In a double-acting air cylinder of 32 mm bore, this part turns pressure of up to 1.0 MPa into 804 N on the rod. The rod's 12 mm shoulder bears on its front face, and an 8 mm spigot passes through it to a 10.5 mm head 19 mm further back.

It carries a two-way rubber seal, 3 mm wide, on a 24 mm seat, and a plastic wear ring, 3 mm wide with a 29 mm inside diameter. Only these two may touch the tube. A later version may need a magnet ring about 5 mm wide. At each end of the stroke a face lands at up to 750 mm/s on a urethane ring of 15 to 23 mm diameter, and blows estimated at 4 kN reach the rod's head. The yearly need is 300.

Low moving mass and easy grooving speak for 6061-T6, turned from bar in one piece with a reamed hole.

The outside is 31.6 mm, 0.2 mm clear of the tube all round, so that the wear ring touches first. Three grooves share the 19 mm. The seal's is nearest the rod, 3.25 mm wide on a 24 mm floor. The wear ring's is at the rear, 3.2 mm wide on 29 mm. Between them a 5.2 mm groove stays empty until a magnet is wanted. The lands between the grooves are 1.2 mm or more.

Both end faces are flat and land squarely on the urethane rings. The hole has a 0.5 mm chamfer in front to start the rod's spigot. At the rear it stays sharp-edged, to keep the full seat under the rod's head: 4000 / 36.3 = 110 MPa in a blow, well inside what this alloy bears.

The part in build123d (millimetres):

```python
"""Piston."""

from build123d import *

BORE = 32
SPIGOT_D = 8
PISTON_D, PISTON_L, PISTON_EDGE = BORE - 0.4, 19, 0.5
SEAL_GROOVE = (2.7, 3.25, 24)  # start, width, diameter
MAGNET_GROOVE = (7.3, 5.2, 25)  # empty in this version
WEAR_GROOVE = (13.7, 3.2, 29)


def outline(points, plane=Plane.XY):
    """A closed face through the points; for a piece turned about the plane's x they are (x, radius)."""
    with BuildSketch(plane) as face:
        with BuildLine():
            Polyline(*points, close=True)
        make_face()
    return face.sketch


r, e, hole = PISTON_D / 2, PISTON_EDGE, SPIGOT_D / 2
with BuildPart() as piston:
    revolve(outline([(0, hole + e), (0, r - e), (e, r), (PISTON_L - e, r), (PISTON_L, r - e), (PISTON_L, hole), (e, hole)]), Axis.X)
    with BuildSketch():
        for start, width, d in (SEAL_GROOVE, MAGNET_GROOVE, WEAR_GROOVE):
            with Locations((start, d / 2)):
                Rectangle(width, r, align=Align.MIN)
    revolve(axis=Axis.X, mode=Mode.SUBTRACT)

result = piston.part
```
